Behind the 3 mm rear wall of a robot cart's box, something must anchor the lid's hinges and tie the wall to both side walls, 249 mm apart. Heights are from the rear wall's lower edge: a wooden strip 110 mm long offers a seat at 18 mm, and the lid's underside is at 55 mm. Four M3 hinge screws arrive 40 mm up, at ±52 and ±78 mm from the middle, and the open lid loads them with 0.12 N m, prying over a leaf edge 5 mm below them. A charging socket with a 14 mm hexagon nut sits at the middle, 40 mm up. Under the lid, 0.8 mm washers reach to 5.5 mm from the wall, and their nuts to 6.8 mm. Five a year are needed.

Prying gives 120 N mm / 5 mm = 24 N, about 6 N a screw, and the lid will be opened many times. That calls for metal threads, so the board takes M3 tee nuts in 4.5 mm holes, driven from the inside where the screws pull them tighter.

I use 6 mm plywood, laser-cut. It holds the nuts' full barrel, its crossed plies resist splitting, and it just passes in front of the lid's nuts.

The board is 35 mm high, from the strip to 2 mm below the lid, which clears the washers. Its foot is 110 mm wide and 10 mm high, to match the strip. Above that it widens to 249 mm, so both ends can be glued to the side walls.

A 72 mm gap, open at the top, surrounds the socket and leaves room to turn its nut.

The part in CadQuery (millimetres):

```python
"""Hinge board. It backs the rear wall, joins it to both side walls, and holds the hinges' tee nuts.

It is drawn flat. Its foot, y = 0, stands on the wooden strip (the cleat), 18 mm above the rear wall's lower edge; heights named _Z count from the ground.
"""

import cadquery as cq

BOX_W = 255
BOARD_T = 3
SKIRT_Z, DECK_Z = 68, 126  # lower edge of the walls, top of the deck
INSIDE_Y = BOX_W / 2 - BOARD_T
FLOOR_Z = SKIRT_Z
FLOOR_TOP = FLOOR_Z + BOARD_T
WINDOW_R = 5
CLEAT_H = 15
CLEAT_L = 110
PLY_T = 6  # thickness of the plywood
HINGE_BOARD_Z, HINGE_BOARD_H, HINGE_BOARD_FOOT, HINGE_BOARD_GAP = FLOOR_TOP + CLEAT_H, 35, 10, 72  # it stands on the rear cleat
HINGE_Y = 65
KNUCKLE_D = 4
HINGE_HOLE_PITCH = 26
HINGE_Z = DECK_Z + KNUCKLE_D / 2
WALL_HOLE_OUT = 20
TEE_HOLE = 4.5
SIDES = (-1, 1)  # left, right
HINGE_BOLT_YS = [s * HINGE_Y + i * HINGE_HOLE_PITCH / 2 for s in SIDES for i in SIDES]
HINGE_BOLT_Z = HINGE_Z - WALL_HOLE_OUT

# round the charge jack
window = (
    cq.Workplane("XY")
    .moveTo(0, HINGE_BOARD_FOOT)
    .rect(HINGE_BOARD_GAP, 2 * HINGE_BOARD_H, centered=(True, False))
    .extrude(PLY_T)
    .edges("|Z")
    .fillet(WINDOW_R)
)

board = (
    cq.Workplane("XY")
    .rect(CLEAT_L, HINGE_BOARD_FOOT, centered=(True, False))
    .extrude(PLY_T)
    .moveTo(0, HINGE_BOARD_FOOT)
    .rect(2 * INSIDE_Y, HINGE_BOARD_H - HINGE_BOARD_FOOT, centered=(True, False))
    .extrude(PLY_T)
    .cut(window)
    .pushPoints([(y, HINGE_BOLT_Z - HINGE_BOARD_Z) for y in HINGE_BOLT_YS])
    .circle(TEE_HOLE / 2)
    .cutThruAll()
)

result = board
```
